- Seals a round power lead where it passes under a plastic cover on a motor; IP65.
- The lead's sheath is 6.8 mm across. Datum: its axis.
- Below: a flat 1 mm gasket on the housing, its top 4 mm under the axis before it is squeezed.
- Around it: a pocket in the cover, 11 mm wide and 5 mm long at the mouth, narrowing to 10.6 x 4.6 mm at the roof. The roof ends up 6 mm above the axis. The lead passes through the pocket's two end walls in arches 7.4 mm wide, open down to the gasket.
- The cover comes down from above and is screwed solid. The bush is threaded onto the lead beforehand.
- The housing reaches about 100 °C.
- 60,000 a year.

A bush that only filled its pocket would leak as soon as it took a set, so this one is made too tall and its bore too small. Its top stands 6.4 mm above the lead's axis, under a roof at 6 mm. Closing the cover squeezes bush and gasket by 0.4 mm together. The bore is 6.2 mm on a 6.8 mm sheath, so it grips before the cover is on.

Rubber hardly changes volume, so it needs somewhere to go. The block is 10.6 mm wide and 4.6 mm long, which matches the narrow end of the pocket and leaves 0.4 mm at the mouth. Squeezed, it spreads into that room and more than fills it, because the lead stretches the bore as well. The bush is 367 mm³ of rubber, and the pocket has about 356 mm³ round the lead, over a gasket squeezed to 0.8 mm. The other 11 mm³ bulges into the two arches round the lead, by about 0.3 mm at each.

Silicone stays soft at 100 °C. The shape is a plain block with a through bore, compression-moulded and parted at one end face. The edges that run along the lead have 0.5 mm radii.

The model, in CadQuery:

```python
"""Lead bush. It grips the power lead when the cover squeezes it. z runs along the lead."""

import cadquery as cq

GASKET_T = 1
LEAD_GRIP = 0.6
LEAD_H = 13
LEAD_WALL = 2
POWER_LEAD_D = 6.8
POWER_LEAD_H = 5
BUSH_W, BUSH_L = 11, 5  # the pocket
BUSH_SQUEEZE, BUSH_PLAY = 0.4, 0.4  # squeezed, the bush fills its pocket
BUSH_TOP = LEAD_H - LEAD_WALL

bush = (
    cq.Workplane("XY", origin=(0, GASKET_T - POWER_LEAD_H, 0))
    .box(
        BUSH_W - BUSH_PLAY,
        BUSH_TOP + BUSH_SQUEEZE - GASKET_T,
        BUSH_L - BUSH_PLAY,
        centered=(True, False, False),
    )
    .edges("|Z")
    .fillet(0.5)
    .faces(">Z")
    .workplane(origin=(0, 0, 0))
    .hole(POWER_LEAD_D - LEAD_GRIP)
)

result = bush
```
